At the mouth of a robot joint, a crossed roller bearing has to be clamped and its grease kept in. Heights are from the mouth's outer face, positive inward.

- Bearing outer ring: 100 mm outside; its face lies at 5. Don't touch the inner ring, which is 84 mm across.
- The case round the bearing is 117.92 mm across and starts at 5.2, with twelve M4 threads on a 108 mm circle, first at 15°.
- Lip seal: 80 × 90 × 4 mm. Its lip must run at about 3.
- A flange turns past at −1.
- All of it slides into a 118 mm socket, sealed by an O-ring of 1.5 mm cord at this part's inner edge.
- Tilting moment on the bearing: 277 N m at worst.
- Yearly need: 600.

The part is a clamp and a seal seat in 5 mm of height. It bears on the outer ring from 88 to 100 mm and stays clear of the inner one. Because the case starts 0.2 mm behind the bearing's face, the screws press on the bearing and not on the case.

The seal goes into a 90 mm seat, 4 mm deep, and stops against the remaining 1 mm lip. That shoulder sets where it runs, without a gauge.

The flange passes 1 mm away, so the twelve M4 heads are countersunk. The moment puts at most 4 × 277 / (12 × 0.108) = 855 N on one of them, well within an M4. The countersinks end 0.5 mm inside the rim, so the ring needs care in handling.

A rebate 2 mm wide and 1.2 mm deep at the inner edge squeezes the O-ring by 0.3 mm. The ring is turned from 6061-T6 tube, which wastes little metal, then drilled and anodised.

The model, in CadQuery:

```python
"""Seal ring 32. The seal is pressed home against the shoulder, which places its lip on the land."""

import cadquery as cq

LEAD_IN = 0.5
CLEARANCE = {3: 3.4, 4: 4.5, 5: 5.5, 6: 6.6, 8: 9}
SUNK_HEAD = 2.24
LIP = 1
CORD_DEPTH = 1.2
CORD_GROOVE = 2

socket = 118
ring = 5
ring_screws = (108, 12, 4)  # circle, count, thread
seal = (80, 90, 4)  # bore, outside, width

outside, rebate, (_, seat, deep) = socket - 0.1, socket - 2 * CORD_DEPTH, seal
circle, count, thread = ring_screws

result = (
    cq.Workplane("XZ")
    .polyline([
        (seat / 2 + LEAD_IN, 0),
        (outside / 2, 0),
        (outside / 2, ring - CORD_GROOVE),
        (rebate / 2, ring - CORD_GROOVE),
        (rebate / 2, ring),
        (seat / 2 - LIP, ring),
        (seat / 2 - LIP, deep),
        (seat / 2, deep),
        (seat / 2, LEAD_IN),
    ])
    .close()
    .revolve(360, (0, 0, 0), (0, 1, 0))
    .faces("<Z")
    .workplane(origin=(0, 0, 0))
    .polarArray(circle / 2, 15, 360, count)
    .cskHole(CLEARANCE[thread], SUNK_HEAD * thread, 90)
)
```
